The upper end of a robot's hollow iron arm is open on its outer side, so that fitters can reach the cables and screws on the elbow axis, and this opening has to be closed against flour dust and knocks from packs. It is 192 mm across, centred on the axis, in a milled flat seat that follows a radius of 117 mm round the top and sides and runs down to a straight edge 147 mm wide, 130 mm below the axis. The lid should cover nearly all of the milled face, come off with hand tools, and offer a spare way for a later cable through a standard 16 mm grommet; 1,200 a year.

A flat seat and no load beyond a knock call for a flat sheet: 3 mm steel DC01, laser-cut, tumbled and powder coated.

The outline follows the seat: 114 mm radius round the head, then down to a foot 144 mm wide, 128 mm below the axis. So all but a rim of up to 3 mm of the milled face is covered, and the lid overhangs by no more than 2 mm, where the curve runs into the foot.

Eight 5.5 mm holes take M5 screws. Six lie on a radius of 106 mm, near the middle of the land between the opening at 96 and the seat's edge at 117. Two hold the foot, at 58 mm to each side and 114 below the axis.

The 16 mm grommet hole is at (62, 50), 80 mm from the axis. There it opens into the arm and not onto the land.

The model, in FreeCAD:

```python
"""Head lid."""

import math
import FreeCAD as App
import Part
from FreeCAD import Vector

CLEARANCE = {4: 4.5, 5: 5.5, 6: 6.6, 8: 9, 10: 11, 12: 13.5, 16: 17.5, 20: 22}  # ISO 273
CENTRE = (0, 0)


def polar(radius, angle, centre=CENTRE):
    return centre[0] + radius * math.cos(math.radians(angle)), centre[1] + radius * math.sin(math.radians(angle))


LOWER_ARM = 870
LID = 3
HEAD_LID_R, HEAD_LID_FOOT = 114, (72, 742)
LID_PLUG_SPOT, LID_PLUG = (62, 50), 16  # a spare way into the arm: its place from the elbow axis, and its diameter
HEAD_LID_SCREWS = tuple(polar(106, a, (0, LOWER_ARM)) for a in range(-20, 201, 44)) + ((-58, 756), (58, 756))


def pierced(shape, spots, d, thickness):
    return shape.cut([Part.makeCylinder(d / 2, thickness, Vector(u, v, 0)) for u, v in spots])


foot_x, foot_z = HEAD_LID_FOOT[0], HEAD_LID_FOOT[1] - LOWER_ARM
right = Vector(*polar(HEAD_LID_R, -24), 0)
left = Vector(*polar(HEAD_LID_R, 204), 0)
arc = Part.Arc(right, Vector(0, HEAD_LID_R, 0), left).toShape()
foot = Part.makePolygon([left, Vector(-foot_x, foot_z, 0), Vector(foot_x, foot_z, 0), right])
lid = Part.Face(Part.Wire([arc] + foot.Edges)).extrude(Vector(0, 0, LID))

# the two upright edges at the foot
corners = [e for e in lid.Edges
           if abs(e.CenterOfMass.y - foot_z) < 0.01 and abs(e.CenterOfMass.z - LID / 2) < 0.01]
lid = lid.makeFillet(8, corners)

lid = pierced(lid, [(x, z - LOWER_ARM) for x, z in HEAD_LID_SCREWS], CLEARANCE[5], LID)
lid = pierced(lid, [LID_PLUG_SPOT], LID_PLUG, LID)

result = lid
Part.show(result)
```
